This plate closes a robot's pedestal and carries the robot's cast foot. Datum: the centre of its upper face, which ends 680 mm above the floor.

Requirements:
- Foot above: 500 mm square, held by eight M16 screws at (±226, ±172) and (±172, ±226). The screws reach 19 mm below the foot and are fitted from above alone.
- Two 12 mm dowels, 24 mm long and half in each piece, at (200, 200) and (-200, -200).
- Below: a 304.8 mm square tube, centred and otherwise closed, and four braces on the diagonals, from 209 to 397 mm out. All are welded on.
- Load: 8,000 N m of tilting moment at peak.
- The foot needs a flat seat after welding.
- 150 a year.

Everything below is welded, so the plate is S235: a 700 mm square blank, laser-cut, then drilled and tapped. It covers the ends of the diagonal braces.

Welding pulls the plate out of flat, so the upper face is machined afterwards, down to 18 mm.

The screws are fitted from above alone, so the eight holes are tapped M16 right through. The arm turns, so it can tilt the foot toward any side. The worst is straight away from a screw, 0.284 m out, which is then pulled with 8,000 x 0.284 / 0.323 = 7.0 kN, and 18 mm of thread is more than one diameter.

The two dowel holes are reamed 12 mm deep for a press fit and drilled 1 mm deeper, which leaves 5 mm of floor. A 120 mm hole in the middle vents the tube, which would otherwise be shut at both ends during welding.

The part in FreeCAD (millimetres):

```python
"""Top plate. Its underside lies on z = 0, and its upper face, the datum, on z = 18."""

import FreeCAD as App
import Part
from FreeCAD import Vector

TIGHT = 0.02
DOWELS = {5: 10, 8: 16, 12: 24, 16: 32}  # lengths; half is pressed into one piece, and clocks the other
PLATE_W = 700
TOP_T = 18
COLUMN_VENT_D = 120
FOOT_BOLT_AT = (226, 172)
FOOT_DOWEL_AT = 200


def ream_drill(d):
    return round(d - 0.3, 1) if d <= 13 else round(d) - 0.5


def dowel_seats(d, places, face, way):
    """Reamed tight for half a dowel, and drilled 1 deeper."""
    r, drilled, depth = (d - TIGHT) / 2, ream_drill(d) / 2, DOWELS[d] / 2
    seats = []
    for x, y in places:
        start, along = Vector(x, y, face - way), Vector(0, 0, way)
        reamed = Part.makeCylinder(r, depth + 1, start, along)
        seats.append(reamed.fuse(Part.makeCylinder(drilled, depth + 2, start, along)))
    return seats


def corners(x, y):
    return [(x, y), (-x, y), (-x, -y), (x, -y)]


def eight(x, y):
    """Two places at each corner of a square."""
    return corners(x, y) + corners(y, x)


FOOT_BOLTS = eight(*FOOT_BOLT_AT)
FOOT_DOWELS = corners(FOOT_DOWEL_AT, FOOT_DOWEL_AT)[::2]


def plate(length, width, r, thickness, round_holes=()):
    """A flat cut piece: its outline with rounded corners, and holes (d, places)."""
    flat = Part.makeBox(length, width, thickness, Vector(-length / 2, -width / 2, 0))
    flat = flat.makeFillet(r, [e for e in flat.Edges if e.BoundBox.ZLength > thickness / 2])
    holes = [
        Part.makeCylinder(d / 2, thickness + 2, Vector(x, y, -1))
        for d, places in round_holes
        for x, y in places
    ]
    return flat.cut(holes)


top = plate(PLATE_W, PLATE_W, 4, TOP_T, [(16, FOOT_BOLTS), (COLUMN_VENT_D, [(0, 0)])])
top = top.cut(dowel_seats(12, FOOT_DOWELS, TOP_T, -1))

result = top
Part.show(result)
```
